- Joins the upper end of a robot's skirt to a level plate on its mast. One sits in front and one behind, and the same part should serve both.
- Origin: the mast's axis at the plate's underside; y toward the skirt, in mm.
- Plate: fore-and-aft slots, 4.5 wide, at x = ±40, y = 110, for M4 screws from above.
- Skirt: 3 mm ABS. Its inner face is a flattened oval, 125 from the axis at the middle and about 122 at x = ±48.
- The front skirt half stays with its lug for good. The rear half must come off from outside, by two M4 screws square to the skirt, 20.5 to each side of the middle and 5 below the plate.
- Load: the skirt's weight and handling. The rear screws are undone at each service.
- 300 a year.

The back of this part has to follow a curved skirt, and 300 a year don't justify a mould, so it is printed. Printing it solid in ABS lets solvent cement bond the front one to the ABS skirt.

It is a block 96 wide and 12 high, running from y = 102 out to the skirt's inner face, about 20 deep at its ends. The full curved face is the bonding area in front, and backs the skirt under the screws behind.

Two upright holes, 5.6 mm across at x = ±40, take heat-set M4 inserts. Two more holes enter square to the skirt for the rear half's screws. They take inserts too, because screws that are undone at each service would wear threads in plastic. The front lug has these two holes as well and leaves them empty, which keeps it to one part.

All four holes are 5.6 across, as the usual M4 insert wants. In a hole of 5 it goes in askew and pushes melted plastic up onto the seat. At 5.6 the rear half's pair still have 2.2 of plastic over them, about what such an insert needs. If the insert's maker gives another size, the holes follow it.

A notch 56 wide and 8 deep takes out the material between the two upright holes.

The model, in CadQuery:

```python
"""Upper lug. Here z counts from the floor: the plate's underside, the brief's datum, lies at z = 775."""

import math
import cadquery as cq

REAR = 1
WALL = 3
LEAN = math.tan(math.radians(2.5))  # draft of each half at the side seams
SKIRT_ROWS = [(58, 254, 240), (70, 252, 237), (125, 236, 216), (255, 203, 178), (430, 174, 147), (620, 156, 131), (890, 149, 126)]
SKIRT_FULL = 2.6  # 2 is an ellipse, 6 nearly a rectangle
HEM_Z, COLLAR_Z = 136, 854
LUG_H = 12
LUG_EDGE = 8
LUG_PITCH = 80
INSERT_L = 6
INSERT_HOLE = 5.6  # for the usual heat-set insert M4; its maker's size goes first
UPPER_LUG_Y = 110
UPPER_SPREAD = 8
WAIST_PLATE_Z = 775


def steps(first, last, count):
    return [first + (last - first) * k / (count - 1) for k in range(count)]


def through(rows, s):
    """The values at s on smooth curves that pass through rows (s, values ...) and never overshoot them."""
    k = max(i for i, row in enumerate(rows[:-1]) if row[0] <= s)
    rate = lambda i: [(v - u) / (rows[i + 1][0] - rows[i][0]) for u, v in zip(rows[i][1:], rows[i + 1][1:])]
    slope = lambda i: [2 * p * q / (p + q) if p * q > 0 else 0 for p, q in zip(rate(max(i - 1, 0)), rate(min(i, len(rows) - 2)))]
    h = rows[k + 1][0] - rows[k][0]
    t = (s - rows[k][0]) / h
    return [(1 + 2 * t) * (1 - t) ** 2 * a + t * (1 - t) ** 2 * h * p + t * t * (3 - 2 * t) * b + t * t * (t - 1) * h * q for a, b, p, q in zip(rows[k][1:], rows[k + 1][1:], slope(k), slope(k + 1))]


def oval(a, b, full, turn):
    """The point at that turn on an oval of half width a and half depth b."""
    c, s = math.cos(math.radians(turn)), math.sin(math.radians(turn))
    k = (abs(c) ** full + abs(s) ** full) ** (1 / full)
    return a * c / k, b * s / k


def sunk(surface, row, turn, depth):
    """The point that lies depth under a surface, whose rows rise and whose turns run anticlockwise."""
    normal = (surface(row, turn + 0.5) - surface(row, turn - 0.5)).cross(surface(row + 0.2, turn) - surface(row - 0.2, turn))
    return surface(row, turn) - normal.normalized() * depth


def ring(points, level=False):
    """A section through points: an arch and its chord."""
    if level:
        z = sum(p.z for p in points) / len(points)
        points = [cq.Vector(p.x, p.y, z) for p in points]
    arch = cq.Edge.makeSpline(points, parameters=list(range(len(points))))
    return cq.Wire.assembleEdges([arch, cq.Edge.makeLine(points[-1], points[0])])


def skin(surface, rows, turns, depth):
    """The room that far under a surface, lofted through its rows."""
    return cq.Solid.makeLoft([ring([sunk(surface, row, turn, depth) for turn in turns], row in (rows[0], rows[-1])) for row in rows])


def half_turns(side):
    """The front or the rear half, and a little past its seams."""
    return [90 * side + turn for turn in steps(-93, 93, 31)]


def skirt_point(z, turn, side=0):
    a, b = through(SKIRT_ROWS, z)
    x, y = oval(a, b, SKIRT_FULL, turn)
    return cq.Vector(x * (1 - LEAN * (side * y if side else abs(y)) / a), y, z)


def skirt_skin(side, depth):
    return skin(lambda z, turn: skirt_point(z, turn, side), steps(HEM_Z - 26, COLLAR_Z + 26, 18), half_turns(side), depth)


def cover_seats(spread, plate):
    """The planes that touch the skirt where the rear half's screws go into the lug under a plate, so many degrees to each side."""
    z = plate - LUG_H / 2 + 1
    return [cq.Plane(origin=skirt_point(z, turn), normal=skirt_point(z, turn) - sunk(skirt_point, z, turn, 1)) for turn in (90 - spread, 90 + spread)]


y = UPPER_LUG_Y
z = WAIST_PLATE_Z

corner = cq.Workplane("XY", origin=(0, y - LUG_EDGE, z - LUG_H))
lug = (
    corner.box(LUG_PITCH + 2 * LUG_EDGE, 100, LUG_H, centered=(True, False, False))
    .cut(corner.box(LUG_PITCH - 3 * LUG_EDGE, LUG_EDGE, LUG_H, centered=(True, False, False)))
    .intersect(cq.Workplane(obj=skirt_skin(REAR, WALL)))
    .faces(">Z")
    .workplane(origin=(0, y, z))
    .rarray(LUG_PITCH, 1, 2, 1)
    .hole(INSERT_HOLE)  # heat-set insert M4
)
for seat in cover_seats(UPPER_SPREAD, z):
    lug = lug.cut(cq.Workplane(seat).circle(INSERT_HOLE / 2).extrude(-(WALL + INSERT_L + 3)))  # heat-set insert M4

result = lug
```
